Job: hold a plastic Luer needle hub on the outlet of a dispensing valve. Depths in mm below the valve's head.

- The outlet stub has a male G 1/8 thread, 9.73 across, from 2 to 7.5, where it ends. A Luer cone continues below it.
- Seated on the cone, the hub has its mouth at 10. Its locking flange there is 7.8 across and 2 thick.
- Below the flange the hub with its ribs is up to 6.75 across and tapers away.
- Liquid at 5 bar pushes the hub off with about 7 N. The nut must also draw the hub tight on its cone.
- Needles are changed by hand, without tools, often with wet gloves.
- Solvent and adhesive drip on it.
- 2,000 a year, one for each valve.

The nut slides up over the needle, catches the flange from below and pulls it onto the cone. Its through hole is 6.8 mm, which just passes the hub's ribs and leaves a ledge of 0.5 mm under the flange, plenty for 7 N.

The bore is 9 mm deep with 7.6 mm of G 1/8 thread, which leaves room below the tap. With the flange on the floor, the nut's top comes to 3 mm below the head, so it has about 4 mm of the stub's thread. The floor is 1 mm thick.

It is turned from stainless 303, 11.8 mm across and 10 mm high. Ten milled flutes, 0.3 mm deep, give wet fingers a grip. They leave about 0.7 mm of wall outside the thread, which suits a nut that is only finger tight. The edges are rounded to 0.6 mm.

The part in CadQuery (millimetres):

```python
"""Needle nut, mouth up. Heights count from its underside, which lies 13 below the valve's head when the hub is seated."""

import cadquery as cq

G18 = 9.73
G18_CORE = 8.8
NUT_D = 11.8
NUT_H = 10
NUT_EDGE = 0.6
NUT_FLUTES = 10, 3, 0.3  # count, diameter, depth
NUT_THREAD, NUT_BORE_L, NUT_HOLE = 7.6, 9, 6.8


def tapped(body, d, thread, core, depth):
    """Blind tapped hole with a flat floor, in the top face."""
    body = body.faces(">Z").workplane().hole(d, thread)
    return body.faces(">Z").workplane().hole(core, depth)


def flutes(outer, height, count, d, depth):
    """Round grooves along a cylinder."""
    return (
        cq.Workplane("XY")
        .polarArray(outer / 2 - depth + d / 2, 0, 360, count)
        .circle(d / 2)
        .extrude(height)
    )


nut = cq.Workplane("XY").circle(NUT_D / 2).extrude(NUT_H)
nut = nut.edges("%CIRCLE").fillet(NUT_EDGE)
nut = tapped(nut, G18, NUT_THREAD, G18_CORE, NUT_BORE_L)
nut = nut.faces(">Z").workplane().hole(NUT_HOLE)
nut = nut.cut(flutes(NUT_D, NUT_H, *NUT_FLUTES))

result = nut
```
